Design the small gear on the motor of a toy quadcopter's rotor drive. Distances are from the motor's face, along its shaft.

- The shaft is 1 mm in diameter, knurled and 4 mm long.
- The mating wheel is acetal: 78 teeth, module 0.3, 20 degrees, profile shift -0.35. Its teeth lie from 1.3 to 3.2 mm, with the shafts 13.4 mm apart, give or take 0.1. Its tips are 23.9 mm across and chamfered by 0.3 mm on the motor's side.
- Speed is up to 40,000 rpm, torque up to 1.2 mN·m. It runs dry and in the open.
- The wheel is already in place when the motor is pushed in along its axis through a 5.6 mm hole. Nobody can see the teeth meet.
- The pressing depth on the shaft must come out right without a gauge.
- Quantity: 400,000 a year, as cheap as possible.

Centres and wheel leave 11 teeth. Cut to standard they would be undercut; a profile shift of +0.35 all but avoids that and matches the wheel's. The tips come to 4.1 mm, which passes the hole.

The load is small, 1.2 mN·m / 1.65 mm = 0.7 N at the teeth, so a moulded nylon pinion will do, and it runs dry against acetal. Teeth and bore are formed in the same half of the tool, which keeps them concentric.

Full teeth run over 3 mm and overlap the wheel at both ends. Beyond them the teeth taper over 1.2 mm to 70% of their size. This nose slips in beside the wheel's chamfered tips and turns the pinion into mesh as the motor goes home.

The bore is 0.97 mm, a press fit, and blind. The shaft meets its floor when the pinion stands 0.6 mm off the motor, so no gauge is needed. The closed nose also gives a central place for the gate.

The part in CadQuery (millimetres):

```python
"""Pinion. It is pressed on until the motor's shaft meets the floor of its bore.

The motor's face is at z = 17.8 and its shaft points along -z, so distances from the face count downward from there.
"""

import math
import cadquery as cq

MODULE = 0.3
PINION_TEETH = 11
SHIFT = 0.35
DEDENDUM = 1.5
ROOT_ROUND = 0.08
PINION_ADDENDUM = 1.05
MOTOR_Z = 17.8
MOTOR_SHAFT_L = 4
PINION_Z, PINION_H, PINION_BORE = 14.2, 3, 0.97
PINION_NOSE_L, PINION_NOSE_SHARE = 1.2, 0.7  # the teeth taper to a nose that turns the pinion into mesh


def gear_outline(teeth, shift, addendum):
    """Involute teeth, 20 degrees, with rounded roots and one tooth on +x."""
    pressure, pitch = math.radians(20), MODULE * teeth / 2
    base, tip, root = pitch * math.cos(pressure), pitch + MODULE * (addendum + shift), pitch - MODULE * (DEDENDUM - shift)
    thick = MODULE * (math.pi / 2 + 2 * shift * math.tan(pressure))
    foot = root + ROOT_ROUND
    middle = base + (tip - base) * 0.45

    def involute(a):
        return math.tan(a) - a

    def half(r):
        return thick / 2 / pitch + involute(pressure) - involute(math.acos(min(base / r, 1)))

    def at(r, side, tooth):
        angle = 2 * math.pi * tooth / teeth + side * half(r)
        return r * math.cos(angle), r * math.sin(angle)

    outline = cq.Workplane("XY").moveTo(*at(foot, -1, 0))
    for k in range(teeth):
        outline = (
            outline.lineTo(*at(base, -1, k))
            .threePointArc(at(middle, -1, k), at(tip, -1, k))
            .lineTo(*at(tip, 1, k))
            .threePointArc(at(middle, 1, k), at(base, 1, k))
            .lineTo(*at(foot, 1, k))
            .threePointArc(at(root, 0, k + 0.5), at(foot, -1, k + 1))
        )
    return outline.close().val()


outline = gear_outline(PINION_TEETH, SHIFT, PINION_ADDENDUM)
teeth = outline.moved(cq.Location((0, 0, PINION_Z)))
nose_end = outline.scale(PINION_NOSE_SHARE).moved(cq.Location((0, 0, PINION_Z - PINION_NOSE_L)))
nose = cq.Solid.makeLoft([nose_end, teeth], True)

top = PINION_Z + PINION_H
floor = MOTOR_Z - MOTOR_SHAFT_L
bore = (
    cq.Workplane("XZ")
    .polyline([
        (0, floor),
        (PINION_BORE / 2, floor),
        (PINION_BORE / 2, top - 0.3),
        ((PINION_BORE + 0.3) / 2, top),
        (0, top),
    ])
    .close()
    .revolve(360, (0, 0), (0, 1))
)

pinion = (
    cq.Workplane("XY")
    .add(teeth)
    .toPending()
    .extrude(PINION_H)
    .union(cq.Workplane(obj=nose))
    .cut(bore)
)

result = pinion
```
